Design the gear block of a 2,000 N push-pull actuator. The rod axis is vertical; heights z are from the foot pin, x points to the motor.

- Thrust bearing 32 × 15.9 mm, top face at z 33.5, entering from below. A mount clamps it with four M3 screws at ±14 mm, set to 1 N m; its flange ends at z 15.7.
- Worm wheel, 32.6 mm, teeth z 38.5 to 45.5. Its 20 mm hub below carries a brake spring, whose 1 mm tail points along +x to radius 15.3 and must not turn.
- Worm, 11 mm, along x at y −19.6, z 42. Its tip runs in an 8 × 7 mm bush from x −19.
- Motor face at x 24: pilot 20 × 2.5 mm, two M4 bolts at (y, z) −30.2, 64.7 and −9, 19.3.
- Guide tube from z 50 upward: 32.8 mm, with a 12.8 mm channel reaching y −31.9. Hold it firmly, without turning.
- A cover hangs on two M3 screws from below, x ±12, y −23.5.

Two a year.

The worm's centre distance, the bearing and the tube must all agree, so one block of 6061-T6 holds them, milled in a few settings.

From below, a 31.99 mm seat takes the bearing up to a land 4 mm thick with a 25 mm hole. The mount's flange stays 0.3 mm off the block, so its screws press the bearing onto the land with about 4 × 1/(0.2 × 0.003) = 6,700 N. A pull of 2,000 N brings that to 8,700 N at most, or 8,700/(π × 32 × 4) = 22 MPa in shear; 6061-T6 yields at about 160 MPa. A slot 1.5 mm wide, broached through the land, holds the spring's tail.

From above, one 32.9 mm bore serves both wheel and tube. It clears the wheel by 0.15 mm a side and gives the tube 0.1 mm for retaining compound. A pocket for the tube's channel stops at z 50: its floor sets the tube's height and its sides keep it from turning. Two M3 threads from the motor's side lock the tube.

The motor's upper bolt lies outside the block, so a 6 mm flange reaches up to it. The worm runs in a 12.5 mm bore that ends at the bush.

The model, in build123d:

```python
"""Console. Holds worm, wheel, thrust bearing and tube at their distances, and carries the motor on its flange."""

import math
from build123d import *

TAP_DRILL = {3: 2.5, 4: 3.3, 5: 4.2, 6: 5.0, 12: 10.2}
DRILL_POINT = 118
LEAD_IN = 0.5
SLIP = 0.05
MOUNT_SCREW_AT = 14
MOUNT_SPOTS = [(i * MOUNT_SCREW_AT, j * MOUNT_SCREW_AT) for i in (-1, 1) for j in (-1, 1)]
MOTOR_Y, MOTOR_Z = -19.6, 42
WHEEL_FACE = 7
HUB_LENGTH = 5
BEARING_SEAT_D = 31.99
SHOULDER_Z = MOTOR_Z + WHEEL_FACE / 2
WHEEL_Z = SHOULDER_Z - WHEEL_FACE - HUB_LENGTH
BRAKE_SLOT = 1.5
BRAKE_SLOT_TO = 15.8
CONSOLE_HALF, CONSOLE_SIDE, CONSOLE_Z, CONSOLE_TOP, CONSOLE_CORNER = 19, -28, 16, 64, 3.5
JOINT_X, FLANGE_T, FLANGE_KNEE_R = 24, 6, 8
FLANGE_KNEE = (-14, CONSOLE_TOP)
FLANGE_OUTLINE = [(CONSOLE_HALF, CONSOLE_Z), (CONSOLE_HALF, CONSOLE_TOP), FLANGE_KNEE, (-27, 70), (-35, 68), (CONSOLE_SIDE, CONSOLE_Z)]
LAND_D, CHAMBER_Z, WORM_BORE_D, WORM_BORE_X = 25, 37.5, 12.5, -12
BUSH_D = 8
CONSOLE_TAP_DEPTH, CONSOLE_DRILL_DEPTH, MOTOR_TAP_DEPTH, MOTOR_DRILL_DEPTH = 8.5, 11, 7.6, 8.8
HOUSING_SPOTS = [(x, -23.5) for x in (-12, 12)]
TUBE_Z, TUBE_SCREWS_Z, TUBE_SCREW_X, TUBE_SCREW_ROOM = 50, (53.5, 60), 20.7, 6
MOTOR_PILOT_D = 20
MOTOR_PILOT = 2.5
MOTOR_BOLT_R = 25
MOTOR_BOLT_TURN = 25
MOTOR_BOLTS = [(-r * math.sin(math.radians(MOTOR_BOLT_TURN)), r * math.cos(math.radians(MOTOR_BOLT_TURN))) for r in (MOTOR_BOLT_R, -MOTOR_BOLT_R)]
TUBE_R = 16.5
CHANNEL = 13
CHANNEL_REACH = 32
CHANNEL_R = 2
CHANNEL_COVE = 2.5
TUBE_BORE_R = 13.5
TUBE_FOOT_STOCK = 0.1
SOCKET_GROWN = SLIP - TUBE_FOOT_STOCK
SOCKET_D = 2 * (TUBE_R + SOCKET_GROWN)


def half_section(*points):
    """The outline (radius, height) of a turned piece."""
    with BuildSketch(Plane.XZ) as sketch:
        Polygon(*points, align=None)
    return sketch.sketch


def tapped_hole(d, tapped, drilled):
    """The room of a blind tapped hole whose mouth is at the origin."""
    core = TAP_DRILL[d] / 2
    point = core / math.tan(math.radians(DRILL_POINT / 2))
    with BuildPart() as hole:
        revolve(half_section((0, 0), (d / 2, 0), (d / 2, -tapped), (core, -tapped), (core, -drilled), (0, -drilled - point)), Axis.Z)
    return hole.part


def keyhole(z, radius, width, reach, corner, cove=1):
    """The outline of the tube at height z: a circle with a channel toward -y."""
    with BuildSketch(Plane.XY.offset(z)) as sketch:
        Circle(radius)
        with Locations((0, -reach / 2)):
            RectangleRounded(width, reach, corner)
        fillet([v for v in sketch.vertices() if abs(math.hypot(v.X, v.Y) - radius) < 0.01 and v.Y < -1], cove)
    return sketch.sketch


def tube_outline(z, grown=0):
    return keyhole(z, TUBE_R + grown, CHANNEL + 2 * grown, CHANNEL_REACH + grown, CHANNEL_R + grown, CHANNEL_COVE - grown)


def box_plan(z, half, side, corner):
    """The plan of the console, with its two rear corners cut off."""
    with BuildSketch(Plane.XY.offset(z)) as sketch:
        Polygon((JOINT_X, side), (JOINT_X, half), (-half, half), (-half, side), align=None)
        chamfer(sketch.vertices().group_by(Axis.X)[0], corner)
    return sketch.sketch


def block(x, y, z):
    """A block between the given limits."""
    return Solid.make_box(x[1] - x[0], y[1] - y[0], z[1] - z[0], Plane(origin=(x[0], y[0], z[0])))


def along_x(y, z, d, x0, x1):
    """A cylinder that lies along x."""
    return Solid.make_cylinder(d / 2, x1 - x0, Plane(origin=(x0, y, z), x_dir=(0, 1, 0), z_dir=(1, 0, 0)))


def flange_outline():
    """The motor flange, as y and z."""
    with BuildSketch() as sketch:
        Polygon(*FLANGE_OUTLINE, align=None)
        fillet(sketch.vertices().sort_by_distance(FLANGE_KNEE)[0], FLANGE_KNEE_R)
    return sketch.sketch


MOTOR = Plane(origin=(JOINT_X, MOTOR_Y, MOTOR_Z), x_dir=(0, 1, 0), z_dir=(1, 0, 0)).location

seat, land, socket, c = BEARING_SEAT_D / 2, LAND_D / 2, SOCKET_D / 2, LEAD_IN
with BuildPart() as console:
    extrude(box_plan(CONSOLE_Z, CONSOLE_HALF, CONSOLE_SIDE, CONSOLE_CORNER), amount=CONSOLE_TOP - CONSOLE_Z)
    extrude(Plane.YZ.offset(JOINT_X) * flange_outline(), amount=FLANGE_T, dir=(-1, 0, 0))
    # bearing seat, land, and one bore for wheel and tube, each mouth with a lead-in
    revolve(half_section((0, CONSOLE_Z), (seat + c, CONSOLE_Z), (seat, CONSOLE_Z + c), (seat, WHEEL_Z), (land, WHEEL_Z), (land, CHAMBER_Z), (socket, CHAMBER_Z),
                         (socket, CONSOLE_TOP - c), (socket + c, CONSOLE_TOP), (0, CONSOLE_TOP)), Axis.Z, mode=Mode.SUBTRACT)
    extrude(tube_outline(TUBE_Z, SOCKET_GROWN), amount=CONSOLE_TOP - TUBE_Z, mode=Mode.SUBTRACT)
    add(block((0, BRAKE_SLOT_TO), (-BRAKE_SLOT / 2, BRAKE_SLOT / 2), (WHEEL_Z, CHAMBER_Z)), mode=Mode.SUBTRACT)
    for d, x in ((BUSH_D, -CONSOLE_HALF), (WORM_BORE_D, WORM_BORE_X), (MOTOR_PILOT_D, JOINT_X - MOTOR_PILOT - LEAD_IN)):
        add(along_x(MOTOR_Y, MOTOR_Z, d, x, JOINT_X), mode=Mode.SUBTRACT)
    with Locations(*[Plane.YZ.offset(JOINT_X) * Pos(0, z) for z in TUBE_SCREWS_Z]):
        CounterBoreHole(3 / 2, TUBE_SCREW_ROOM / 2, JOINT_X - TUBE_SCREW_X, JOINT_X - TUBE_BORE_R)  # M3
    with Locations(*[MOTOR * Pos(a, b) for a, b in MOTOR_BOLTS]):
        add(tapped_hole(4, MOTOR_TAP_DEPTH, MOTOR_DRILL_DEPTH), mode=Mode.SUBTRACT)
    with Locations(*[Pos(x, y, CONSOLE_Z) * Rot(180, 0, 0) for x, y in MOUNT_SPOTS + HOUSING_SPOTS]):
        add(tapped_hole(3, CONSOLE_TAP_DEPTH, CONSOLE_DRILL_DEPTH), mode=Mode.SUBTRACT)

result = console.part
```
